- Joins a ball nut to the slide of a vertical robot axis.
- Datum: the screw's axis. The slide's flat face is 23 mm in front, in a channel 66 mm wide; its web there is 14 mm thick. The fixed column is 25 mm behind.
- Nut: body 28 mm in diameter and 47 mm long, flange below, four M5 screws at 45° on a 38 mm circle.
- A position sensor stands 3 mm proud of the column and needs a metal face 1 mm from it.
- Force along the screw: 715 N steady, 2,140 N peak, both ways.
- Clean, dry air. 12 a year.

What settles the depth is the space between slide and column: the block runs from the slide's face to 21 mm behind the axis, which puts its back 1 mm from the sensor and 4 mm from the column. It is 52 mm wide and 40 mm high, milled from 6061-T6 to keep the moving mass low, and bored 28 mm for the nut.

Four M5 threads, 13 mm deep, take the nut's flange. Four more, 12 mm deep, face the slide on a 40 × 16 mm pattern. The peak force acts 23 mm from that face, a moment of 49 N m, which pulls the most loaded screw with about 0.9 kN. I set this pattern 4 mm above the middle: centred, its lower row would pass only 1.6 mm beside the flange's threads.

The model, in OpenSCAD:

```openscad
// Nut block.

$fn = 96;

GUIDE_H = 30;
SLIDE_Y = 760;
SLIDE = [174, 160, 32];
SLIDE_WEB = 14;
NUT_D = 28;
COLUMN_Y = SLIDE_Y + SLIDE[2] + GUIDE_H;
SCREW_AXIS = 25;
NUT_BLOCK = [52, 40];
NUT_HOLES = [40, 16];
NUT_SCREWS = [for (a = [45, 135, 225, 315]) 19 * [cos(a), sin(a)]];
eps = 0.01;

function row(pitch, count, middle = 0) =
    [for (k = [0 : count - 1]) middle + pitch * (k - (count - 1) / 2)];

function grid(across, up, nx = 2, ny = 2, at = [0, 0]) =
    [for (x = row(across, nx, at[0]), y = row(up, ny, at[1])) [x, y]];

// Circles on the XY plane, extruded from low to high.
module rounds(d, low, high, at = [[0, 0]]) {
    for (p = at)
        translate([p[0], p[1], low])
            cylinder(d = d, h = high - low);
}

NUT_BLOCK_SCREWS = grid(NUT_HOLES[0], NUT_HOLES[1], at = [0, 4]);

w = NUT_BLOCK[0];
h = NUT_BLOCK[1];
face = COLUMN_Y - SCREW_AXIS - SLIDE_Y - SLIDE_WEB;

difference() {
    translate([-w / 2, -face, -h / 2])
        cube([w, face + SCREW_AXIS - 4, h]);
    rounds(NUT_D, -h / 2 - eps, h / 2 + eps);
    rounds(5, -h / 2 - eps, 13 - h / 2, NUT_SCREWS);
    rotate([90, 0, 0])
        rounds(5, face - 12, face + eps, NUT_BLOCK_SCREWS);
}
```
